Needed: 50,000 a year of the sliding jaw of a flange clamp. A nut pushes it along a bolt; it presses on a groove in the flange's back. Datum: the bolt's axis and the groove's floor.

- Groove 5 wide, 2 deep, inner wall 16 mm off the axis; 2.5 mm rim outside it. Flange 12 mm thick, 95 to 290 mm outside.
- Bolt body: back R6 about the axis and 27 mm long, flanks spreading 10° a side, underside 7 mm below the axis. It ends 2 mm past the groove's floor, towards the washer, at the narrowest grip, and 10 mm short of it at the widest. A 10 mm threaded shank follows.
- The bolt may turn 8° at most in this part.
- Washer 22 mm across, within 12 mm of the groove's floor; the nut should bear flat under load.
- Load 8 kN in the groove; side force on the bolt 4 kN at most.
- Width 30 mm at most.
- Indoor air, to 200 °C.

The load sits 14.75 mm off the bolt, so the jaw wants to tip. A skirt reaching 44.5 mm from the washer's seat rests on the bolt's back, about 40 mm from the middle of the hole. The side force is then 3 kN, and 3.7 kN at the narrowest grip, where the back ends sooner.

The channel copies the bolt's section with 0.6 mm of play, which limits turning to about 5°. The play lets the jaw tip by 1°, so seat and hole lean 1° the other way and the nut bears flat.

The lip is 2.5 mm thick. On the 95 mm flange that leaves 0.7 mm of radial freedom; 3 mm would leave 0.2 mm. The throat behind it has R1.5, as the load turns there into the two cheeks beside the channel.

It is forged in 42CrMo4 with the channel to size, then tempered and zinc plated. The channel's end wall slopes out at 32° over the lip to release the die. Seat, 10.3 mm hole and notch are machined.

CAD program (CadQuery, mm):

```python
"""Counter claw, the sliding jaw.

The bolt's axis is X, with the washer's seat at x = 0 and the groove's floor at x = -11; round back up, lip down.
"""

from math import cos, radians, sin, tan
import cadquery as cq

FLANGE_T = 12
GROOVE_W = 5
RIM_W = 2.5
RIM_PLAY = 0.2
FLANK_DRAFT = 10
CORNER_R = 2
EDGE_R = 1
RUN_OUT = 2  # over which a rounded edge fades into the trim line
STOCK = 1  # on lip and seat, for machining
BELLY = 7  # axis to the flat under the bolt's body, and to the knee of the skirt
REACH = 16  # axis to the underside of the lip
BEVEL = 6  # at 45 degrees, behind the lip
LIP_PROUD = 2.5
LIP_R = 0.5  # leaves a wide flat to bear on the groove's floor
NOTCH_TOP = GROOVE_W + RIM_W + RIM_PLAY  # from the lip's underside; clears the rim wherever the lip sits
BOLT_L = 61.5
BODY_R = 6
CLAW_L = 44.5
CLAW_R = 10
JAW_L = 11
JAW_LIP_T = 2.5  # thin enough for this straight lip to enter the curved groove of a 95 mm flange
JAW_THROAT_R = 1.5  # in the notch's upper corner, where the load turns into the two cheeks
KNEE_L = 16.5
KNEE_ANGLE = 28
SKIRT_ANGLE = 16
SKIRT_Z = (CLAW_L - KNEE_L) * tan(radians(SKIRT_ANGLE)) - BELLY
PLAY = 0.6  # all round the bolt's body, for two faces left as forged
CHANNEL_R = BODY_R + PLAY
WALL_T = JAW_L - LIP_PROUD  # the channel ends flush with the notch, clear of the flange's rim
WALL_R = 1.5  # round the channel's end; the bolt's shoulder stops on it
RAMP_DEPTH = 8.5  # under the axis; from here the forged wall slopes out over the lip
RAMP_ANGLE = 32
HOLE_D = 10.3
HOLE_CHAMFER = 0.3
SEAT_LEAN = 1
WALL_MIDDLE = cq.Plane.YZ(origin=(-WALL_T / 2, 0, 0)).rotated((SEAT_LEAN, 0, 0))
SEAT = cq.Workplane(WALL_MIDDLE).workplane(offset=WALL_T / 2)


def claw_outline(run_out=0):
    """Side view of the counter claw as forged, from above the skirt's end round the underside to the seat."""
    lip_x = -JAW_L - STOCK
    root_z = -BELLY - (KNEE_L + lip_x) * tan(radians(KNEE_ANGLE))
    return [(-CLAW_L, REACH), (-CLAW_L, SKIRT_Z), (-KNEE_L, -BELLY), (lip_x, root_z), (lip_x, -REACH),
            (run_out - BEVEL, -REACH), (STOCK, STOCK + BEVEL - REACH - run_out), (STOCK, REACH)]


def half_width(radius, depth):
    """Half the width between the flanks of a back of this radius, so far under the axis."""
    return radius / cos(radians(FLANK_DRAFT)) + depth * tan(radians(FLANK_DRAFT))


def saddle_corners(radius, depth):
    """Foot, both ends of the round back, and foot, as (y, z)."""
    y, z = radius * cos(radians(FLANK_DRAFT)), radius * sin(radians(FLANK_DRAFT))
    foot = half_width(radius, depth)
    return (-foot, -depth), (-y, z), (y, z), (foot, -depth)


def saddle(radius, depth=REACH + STOCK):
    """Section across the axis: a round back that runs into two spreading flanks."""
    left_foot, left, right, right_foot = saddle_corners(radius, depth)
    return (
        cq.Sketch()
        .segment(left, left_foot)
        .segment(left_foot, right_foot)
        .segment(right_foot, right)
        .arc(right, (0, radius), left)
        .assemble()
    )


def side_view(outline):
    """An outline with its corners rounded."""
    return cq.Sketch().polygon([*outline, outline[0]]).vertices().fillet(CORNER_R)


def across(sketch, x=0):
    """A side view, extruded over the full width of the claw."""
    return cq.Workplane("XZ", origin=(x, REACH, 0)).placeSketch(sketch).extrude(2 * REACH)


def forged_body(outline, radius):
    """The saddle section within a side view, with rounded edges."""
    tangent_z = radius * sin(radians(FLANK_DRAFT))  # where the back runs into the flanks
    return (
        cq.Workplane("YZ", origin=(-BOLT_L, 0, 0))
        .placeSketch(saddle(radius))
        .extrude(2 * BOLT_L)
        .intersect(across(side_view(outline(RUN_OUT))))
        .edges()
        .filter(lambda e: abs(e.Center().z - tangent_z) > 1e-3)
        .fillet(EDGE_R)
        # The rounding runs out before the lower die's steep faces, where the dies part on the edge itself
        .intersect(across(side_view(outline())))
    )


def channel():
    """The room under the claw's skirt, which keys on the bolt's flanks and bears on its back."""
    foot = (-WALL_T - 2 * REACH * tan(radians(RAMP_ANGLE)), -RAMP_DEPTH - 2 * REACH)
    wall = (
        cq.Sketch()
        .polygon([(-WALL_T, REACH), (-WALL_T, -RAMP_DEPTH), foot, (STOCK, foot[1]), (STOCK, REACH), (-WALL_T, REACH)])
        .vertices(">>Y[1]")
        .fillet(CORNER_R)
    )
    return (
        cq.Workplane("YZ")
        .placeSketch(saddle(CHANNEL_R, RAMP_DEPTH + REACH))
        .extrude(-BOLT_L)
        .cut(across(wall))
        .edges("not (|X or |Y or <X)")
        .fillet(WALL_R)
    )


def claw_forging():
    """The counter claw as forged, with its channel to size."""
    body, room = forged_body(claw_outline, CLAW_R), channel()
    skins = body.val().Shells() + room.val().Shells()

    def on_rim(edge):
        """Whether an edge lies where the channel breaks through the body's surface."""
        middle = cq.Vertex.makeVertex(*edge.positionAt(0.5).toTuple())
        return all(skin.distance(middle) < 1e-3 for skin in skins)

    return body.cut(room).edges().filter(on_rim).fillet(EDGE_R)


def rim_room(lip_t, throat_r):
    """Side view of the room for a flange, before a lip whose tip is at x = 0 and points to -x."""
    bottom, top = -REACH - STOCK, NOTCH_TOP - REACH
    return (
        cq.Sketch()
        .polygon([
            (-FLANGE_T, bottom), (LIP_PROUD, bottom), (LIP_PROUD, -REACH), (0, -REACH), (0, lip_t - REACH),
            (LIP_PROUD, lip_t - REACH), (LIP_PROUD, top), (-FLANGE_T, top), (-FLANGE_T, bottom),
        ])
        .vertices(">>X[1] or >>Y[-2]")
        .fillet(LIP_R)
        .reset()
        .vertices(">X and >Y")
        .fillet(throat_r)
    )


# The washer's seat and its rounded edge, cut from the forging
claw = (
    cq.Workplane("YZ", origin=(-BOLT_L, 0, 0))
    .placeSketch(saddle(CLAW_R))
    .extrude(BOLT_L + STOCK)
    .cut(SEAT.rect(BOLT_L, BOLT_L).extrude(BOLT_L))
    .faces(">X")
    .edges()
    .fillet(EDGE_R)
    .intersect(claw_forging())
)

# Clearance hole, with a lead-in from the channel
lead_in = (
    SEAT.workplane(offset=HOLE_CHAMFER - WALL_T)
    .circle(HOLE_D / 2 + HOLE_CHAMFER)
    .extrude(-BOLT_L)
    .faces(">X")
    .chamfer(HOLE_CHAMFER)
)
hole = SEAT.workplane(offset=STOCK).circle(HOLE_D / 2).extrude(-WALL_T - 2 * STOCK)
claw = claw.cut(lead_in).cut(hole)

# Lip and notch
claw = claw.cut(across(rim_room(JAW_LIP_T, JAW_THROAT_R), -JAW_L))

result = claw
```
